The main pointer of a wall barometer must be read from across a room, yet it is turned by a hairspring of only 0.002 to 0.004 N mm. The dial hangs upright, so any imbalance falsifies the reading.

- It fits a hub with a 3 mm seat and a 5 mm head, for good.
- Its back runs 5.3 mm in front of the dial. Two small pointers' hubs, 51 mm from its axis, stand 3.2 mm high.
- The scale's ticks begin 63 to 64.5 mm from the axis and are about 2 mm apart.
- Another pointer, turned by hand, passes in front; near the scale it is 7.7 mm off the dial.
- The owner must not mistake one end for the other.
- Indoor air, ten years, no upkeep.
- 50,000 pieces a year.

Balance and lightness settle this shape. It is 0.3 mm aluminium 5052, stamped in one piece and anodised, and weighs about 0.12 g.

The arm reaches 64.5 mm, to the start of the ticks. It narrows from 1.1 mm at the axis to 0.7 mm, then carries an arrowhead about 2.9 mm wide some 48 mm out, and ends in a tip 0.6 mm wide. The arrowhead shows the direction from a distance, and the fine tip does the reading.

A tail with a crescent, 9.2 mm across and centred about 32 mm behind the axis, balances the arm to within a few per cent. What remains pulls with roughly 0.0004 N mm, well below the hairspring. The crescent is also plainly not an arrow, so the ends can't be confused.

Round the 3 mm hole an eye of 6 mm gives the hub's head a full seat. Corners are rounded for the die. Being flat, the pointer keeps 2.1 mm above the small hubs.

The model, in CadQuery:

```python
"""Pressure pointer."""

import cadquery as cq

HAND_T = 0.3
HAND_L = 64.5
EYE_D = 6
SEAT_D = 3

# the crescent balances the arrow
crescent = (
    cq.Sketch()
    .push([(0, -32.2)])
    .circle(4.6)
    .reset()
    .push([(0, -35.8)])
    .circle(4, mode="s")
    .reset()
    .vertices("<Y")
    .fillet(0.25)
    .reset()
)

half = [(0.85, -29), (0.55, 0), (0.35, 48.7), (1.6, 48.2), (0.8, 50.4), (0.35, 53), (0.3, HAND_L)]
arrow = (
    cq.Sketch()
    .polygon([*half, *[(-x, y) for x, y in reversed(half)], half[0]])
    .vertices(">Y or >X or <X")
    .fillet(0.2)
    .reset()
)

pointer = (
    cq.Workplane("XY")
    .placeSketch(crescent)
    .extrude(HAND_T)
    .union(cq.Workplane("XY").placeSketch(arrow).extrude(HAND_T))
    .union(cq.Workplane("XY").circle(EYE_D / 2).extrude(HAND_T))
    .cut(cq.Workplane("XY").circle(SEAT_D / 2).extrude(HAND_T))
)

result = pointer
```
